This is the front left quarter of a robot base's outer cover, deck included. Datum: base centre on the floor, x rearward, left is −y. Stay within y −325.

- Wheel: 152 across, centre z 76, on the 45° diagonal from radius 269 to 307; only its screw heads, within 23 of the axle, reach 312.
- Neighbouring quarters meet it at x 0 and y 0; the rear one screws on at x 8, z 156 and 238.
- A door, x ±56, up to z 146, corners R12, is held at x −48, z 80.
- A scanner 50 square stands at (0, −190).
- A disc 270 across turns above (60, 0), underside z 261; warm air must escape beneath it.
- The frame's top plate, z 234, has M4 threads at (−163, −168) and (−91, −168). They also hold a deck plate, underside z 269, whose front point needs support.
- Fuses at x −103, y ±85, are changed from above.
- A 3 mm camera lead enters at y 0, z 244.

20 a year, no moulds.

With no mould allowed and a doubly curved shape, I print it in PA12 powder, 3 mm thick, thinning to about 2.2 mm on the lobe's steep shoulder, and paint it. The body has a radius of about 290 mm, and a lobe reaches 340 mm on the diagonal, only where the wheel is; the wheel's outer corner keeps over 6 mm of air. The deck lies at z 260, 1 mm under the turning disc, with a 200 mm opening round the waist. That opening alone would hardly let the air out: the disc overlaps the deck by 35 mm, and a slit that long and 1 mm high passes less than 1 W of heat with the air inside 20 °C warmer. So the opening's edge goes back to a radius of 140 mm, 5 mm outside the disc, but only where it is more than 75 mm from y 0. This slot passes about 3 W; I ask the designer of the right-hand front quarter for the same slot, mirrored, and the two then pass about 6 W. Nearer y 0 the edge stays at a radius of 100 mm, so that the glued joint keeps 46 mm of deck before the hatch; the 6 mm left otherwise would crack under a finger. Between the slot and the hatch 30 mm of deck remain.

Two 12 mm bosses run from the deck down to the top plate, so the deck plate's M4 screws don't bend the deck. A third, at (−220, −40), stands 35 mm high from the top plate and props the deck plate's point. A hatch from x −190 to −86 opens over the fuses. Three tabs reach behind the rear quarter and the door, with 2.3 mm holes for tapping screws. The edge at y 0 has no gap, because this quarter is bonded to its right-hand neighbour.

CAD program (CadQuery, mm):

```python
"""Front left skirt."""

import math
import cadquery as cq


def polar(r, angle, z=0.0):
    return cq.Vector(r * math.cos(math.radians(angle)), r * math.sin(math.radians(angle)), z)


def both(value):
    return (-value, value)


WAIST_X = 60  # the waist stands behind the middle of the base
CLEAR = {3: 3.4, 4: 4.5, 5: 5.5, 6: 6.6, 8: 9}  # clearance holes, ISO 273 medium
PILOT_HOLE = 2.3  # for 2.9 mm tapping screws in plastic
WALL = 3  # printed covers
DECK_Z, HEM_Z = 260, 20
SKIRT_ROWS = [  # height, radius of the body, reach of the lobe on the diagonal
    (HEM_Z, 289, 330), (50, 291, 337), (85, 290, 340), (120, 287, 338), (155, 281, 329),
    (185, 274, 314), (210, 267, 295), (230, 259, 273), (246, 251, 249), (DECK_Z, 242, 222)]
LOBE_CENTRE, LOBE_BLEND = 190, 4
SEAM_GAP, DECK_HOLE_R = 0.4, 100
SEAM_SCREWS = [(8, 156), (8, 238)]  # x, z on both sides
DOOR_HALF, DOOR_TOP, DOOR_SCREWS = 56, 146, [(-48, 80), (48, 80)]
BOSS_D = 12
DECK_PLATE_REST = (-220, -40)
FUSE_HATCH = ((-190, -86), both(92))  # in the deck, under the deck plate and over the row of fuses
AIR_SLOT_R, AIR_SLOT_Y = 140, 75  # the deck's opening reaches beyond the turning disc, but not near the glued joint at y 0
SCANNER_Y = -190
SCANNER_W = 50
DECK_PLATE_Z = 269
DECK_PLATE_SCREWS = [(-163, -168), (-91, -168)]
CAMERA_LEAD_Z = 244
TOP_Z = 222
TOP_T = 12
TOP_FACE = TOP_Z + TOP_T


def block(xs, ys, zs):
    """A box from its limits."""
    size = [span[1] - span[0] for span in (xs, ys, zs)]
    return cq.Workplane("XY").box(*size, centered=False).translate((xs[0], ys[0], zs[0]))


def skirt_radius(angle, body_r, lobe_reach):
    """The skirt's radius at an angle from the x axis: the body and the lobe, blended."""
    off = math.radians(angle % 90 - 45)
    lobe_r = lobe_reach - LOBE_CENTRE
    across = (LOBE_CENTRE * math.sin(off)) ** 2
    lobe = LOBE_CENTRE * math.cos(off) + math.sqrt(max(lobe_r**2 - across, 0))
    return body_r + LOBE_BLEND * math.log1p(math.exp((lobe - body_r) / LOBE_BLEND))


def skirt_body(inset=0.0):
    """One quarter (-x, -y) of the skirt and a little more; with an inset, the room inside it."""
    sections = []
    for k, (z, body_r, lobe_reach) in enumerate(SKIRT_ROWS):
        slope = 1 + 0.25 * k / len(SKIRT_ROWS)
        z += (k == len(SKIRT_ROWS) - 1) * (2 - inset) - (k == 0) * (2 + inset)
        rim = [polar(skirt_radius(a, body_r, lobe_reach) - inset * slope, a, z) for a in range(165, 286, 3)]
        corner = cq.Vector(100 + inset, 100 + inset, z)
        sections.append(cq.Wire.assembleEdges([
            cq.Edge.makeSpline(rim, parameters=list(range(len(rim)))),
            cq.Edge.makeLine(rim[-1], corner),
            cq.Edge.makeLine(corner, rim[0]),
        ]))
    return cq.Workplane(obj=cq.Solid.makeLoft(sections))


def skirt_spot(x, z, side):
    """The plane that touches the skirt's left (-1) or right (1) side at x and z."""
    (z0, r0, _), (z1, r1, _) = next(pair for pair in zip(SKIRT_ROWS, SKIRT_ROWS[1:]) if pair[0][0] <= z < pair[1][0])
    slope = (r1 - r0) / (z1 - z0)
    r = r0 + slope * (z - z0)
    y = side * math.sqrt(r * r - x * x)
    return cq.Plane(origin=(x, y, z), xDir=(side * y, -side * x, 0), normal=(x / r, y / r, -slope))


LAP = 4.5


def skirt_quarter():
    """The shell of one quarter, with its part of the deck."""
    deck = (DECK_Z - WALL, DECK_Z)
    room = skirt_body(WALL).cut(block(both(400), both(400), (DECK_Z - WALL, DECK_Z + 5)))
    half = SCANNER_W / 2 + 1
    door = (
        block(both(DOOR_HALF + SEAM_GAP), (-370, -220), (-20, DOOR_TOP + SEAM_GAP))
        .edges("|Y")
        .fillet(12 + SEAM_GAP)
    )
    return (
        skirt_body()
        .intersect(block((-400, -SEAM_GAP / 2), (-400, 0), (HEM_Z, DECK_Z)))
        .cut(room)
        .cut(cq.Workplane("XY", origin=(WAIST_X, 0, DECK_Z - WALL)).circle(DECK_HOLE_R).extrude(WALL))
        .cut(block(both(half), (SCANNER_Y - half, SCANNER_Y + half), deck))
        .cut(door)
    )


def lap_tab(body, spot):
    """A tab behind the neighbouring panel, rooted in this one; a tapping screw goes into it."""
    tab = cq.Workplane(spot).workplane(offset=-LAP - 4).center(-8, 0).box(32, 14, 8)
    root = cq.Workplane(spot).workplane(offset=-4).center(-18, 0).box(12, 14, 4.5)
    pilot = cq.Workplane(spot).circle(PILOT_HOLE / 2).extrude(20, both=True)
    return body.union(tab).union(root).cut(pilot)


side = -1

# the front half is printed as two quarters and bonded
skirt = skirt_quarter()

bosses = cq.Workplane("XY", origin=(0, 0, TOP_FACE)).pushPoints(DECK_PLATE_SCREWS)
skirt = skirt.union(bosses.circle(BOSS_D / 2).extrude(DECK_Z - TOP_FACE - 1))
skirt = skirt.cut(bosses.circle(CLEAR[4] / 2).extrude(DECK_Z - TOP_FACE))

# steadies the point of the deck plate
skirt = skirt.union(
    cq.Workplane("XY", origin=(*DECK_PLATE_REST, TOP_FACE))
    .circle(BOSS_D / 2)
    .extrude(DECK_PLATE_Z - TOP_FACE)
)

for x, z in SEAM_SCREWS + DOOR_SCREWS[:1]:
    skirt = lap_tab(skirt, skirt_spot(x, z, side))

skirt = skirt.cut(cq.Workplane("YZ", origin=(-270, 0, CAMERA_LEAD_Z)).circle(7 / 2).extrude(30))

# openings in the deck
slot_half = math.sqrt(AIR_SLOT_R**2 - AIR_SLOT_Y**2)
air_slot = (
    cq.Workplane("XY", origin=(WAIST_X, 0, DECK_Z - WALL))
    .moveTo(-slot_half, -AIR_SLOT_Y)
    .threePointArc((0, -AIR_SLOT_R), (slot_half, -AIR_SLOT_Y))
    .close()
    .extrude(WALL)
    .edges("|Z")
    .fillet(3)
)
fuse_hatch = block(*FUSE_HATCH, (DECK_Z - WALL, DECK_Z)).edges("|Z").fillet(15)
skirt = skirt.cut(air_slot).cut(fuse_hatch)

result = skirt
```
